Steel clamps squeeze a transformer's laminated core at four places, and at each of them something must keep core and clamp electrically apart, because a second contact would let current circulate through the frame. The clamp's face is 620 mm long and 80 mm high, the core behind it 600 mm long; from the middle of that face, four bolts in insulating sleeves of 12.5 mm diameter pass at ±60 and ±180 mm, and at one of the four places a copper earth tab, 25 mm wide and 1 mm thick, runs down between clamp and core at the middle, from the clamp's upper edge to 42 mm below it. The parts are varnished, baked and may reach about 145 °C if the cooling fan fails; 1200 are needed a year.

The voltage here is only a few volts, so the sheet is chosen for heat and pressure. Aramid stands both the baking and 145 °C. At 1200 a year a simple steel-rule die pays, and one stroke cuts outline, holes and notch.

The sheet is 600 × 80 mm and covers the whole area where core and clamp face each other. It is 1 mm thick, the same as the earth tab, so the clamp presses on both together. A thinner sheet would let the clamp ride on the tab.

The four 14 mm holes leave 0.75 mm round the bolt sleeves. A notch 27 mm wide and 45 mm deep lets the tab touch the core, with 1 mm free at each side and 3 mm at its end.

All four liners have the notch, so one die serves every place. Where no tab is fitted, the board around the notch still holds the steel 1 mm off the core.

The part in OpenSCAD (millimetres):

```openscad
// Clamp liner. Insulates the core from a clamp; the notch takes the earth tab.

$fn = 96;

LIMB = 110;
LAP = 10;
LIMB_PITCH = 240;
CLAMP_H = 80;
LINER_T = 1;
TAB_W = 25;
TAB_DEPTH = 45;
YOKE_BOLT_X = [-180, -60, 60, 180];
YOKE_HOLE = 14;
CORE_L = 2 * LIMB_PITCH + LIMB;

linear_extrude(LINER_T)
    difference() {
        square([CORE_L + LAP, CLAMP_H], center = true);
        for (x = YOKE_BOLT_X)
            translate([x, 0])
                circle(d = YOKE_HOLE);
        translate([0, CLAMP_H / 2])
            square([TAB_W + 2, 2 * TAB_DEPTH], center = true);
    }
```
